A refrigerator shelf for 590 N of evenly spread containers needs an outer frame, to which everything else is resistance welded. The frame slides on two ledges, 640 mm long, between upright webs 514 mm apart; measured from the ledges' middle, its back stops at 310 mm and its front must stay behind a door at 360 mm. It can be pulled forward 175 mm, so that the front overhangs the ledges. Two 8 mm cross bars join its sides at a third and two thirds of the depth, 20 deck wires lie across its front and rear, and under both front and rear a stiffening wire touches at the middle and near the ends. It meets cold, damp air and ethanol, and 8,000 a year are required.

The worst moment comes when the shelf is out. The front edge carries a sixth of the load, 49 N on each side, 205 mm ahead of the ledges: 10 N m. In 8 mm round wire that is 200 MPa, safe in S355. In 6 mm wire it would be 474 MPa, past yield.

So the frame is one length of 8 mm wire, bent to a rectangle of 503 × 656 mm on its centre line. Outside it measures 511 × 664 mm, which leaves 1.5 mm to each web and 6 mm to the door. All of it lies in one plane, so the deck wires touch front and rear alike and weld evenly.

The corners have a 12 mm radius on the centre line. The wire's two ends meet at the middle of the rear side, where the stiffening wire's weld lies under the joint; the bending there is shared with that wire, and the joint is to be tested under load. Powder coating follows after the whole shelf is welded, so that the welds are covered too.

CAD program (OpenSCAD, mm):

```openscad
// Shelf frame. The origin is its middle, in the plane of the wire's centre line; +Y is the rear.
// With the shelf pushed home, it lies 22 mm in front of the ledges' middle.

$fn = 96;

SHELF_W = 503;
SHELF_D = 656;
ROD = 8;
BEND_R = 12;

function both_ways(half) = concat(
    [for (i = [len(half) - 1 : -1 : 0]) [-half[i].x, half[i].y]],
    half
);

function heading(p, q) = atan2(q.y - p.y, q.x - p.x);

// Stations [x, y, heading] around the bend at corner b, between a and c.
function bend(a, b, c, r) =
    let (
        h = heading(a, b),
        turn = (heading(b, c) - h + 540) % 360 - 180,
        side = sign(turn),
        setback = r * tan(abs(turn) / 2),
        centre = b - setback * [cos(h), sin(h)] + side * r * [-sin(h), cos(h)],
        steps = ceil($fn * abs(turn) / 360)
    )
    [for (i = [0 : steps])
        let (k = h + turn * i / steps)
        [centre.x + side * r * sin(k), centre.y - side * r * cos(k), k]];

// Wire through its corner points, in the XY plane.
module bent(points, d, r) {
    last = len(points) - 1;
    stations = concat(
        [[points[0].x, points[0].y, heading(points[0], points[1])]],
        [for (i = [1 : last - 1])
            each bend(points[i - 1], points[i], points[i + 1], r)],
        [[points[last].x, points[last].y, heading(points[last - 1], points[last])]]
    );
    n = $fn;
    rings = len(stations);

    polyhedron(
        points = [for (s = stations, j = [0 : n - 1])
            let (t = 360 * j / n)
            [s.x - d / 2 * cos(t) * sin(s.z),
             s.y + d / 2 * cos(t) * cos(s.z),
             d / 2 * sin(t)]],
        faces = concat(
            [[for (j = [0 : n - 1]) j]],
            [for (i = [0 : rings - 2], j = [0 : n - 1])
                let (k = (j + 1) % n)
                [i * n + j, (i + 1) * n + j, (i + 1) * n + k, i * n + k]],
            [[for (j = [n - 1 : -1 : 0]) (rings - 1) * n + j]]
        ),
        convexity = 4
    );
}

SHELF_FRAME = both_ways([
    [SHELF_W / 2, -SHELF_D / 2],
    [SHELF_W / 2, SHELF_D / 2],
    [0.05, SHELF_D / 2]
]);

bent(SHELF_FRAME, ROD, BEND_R);
```
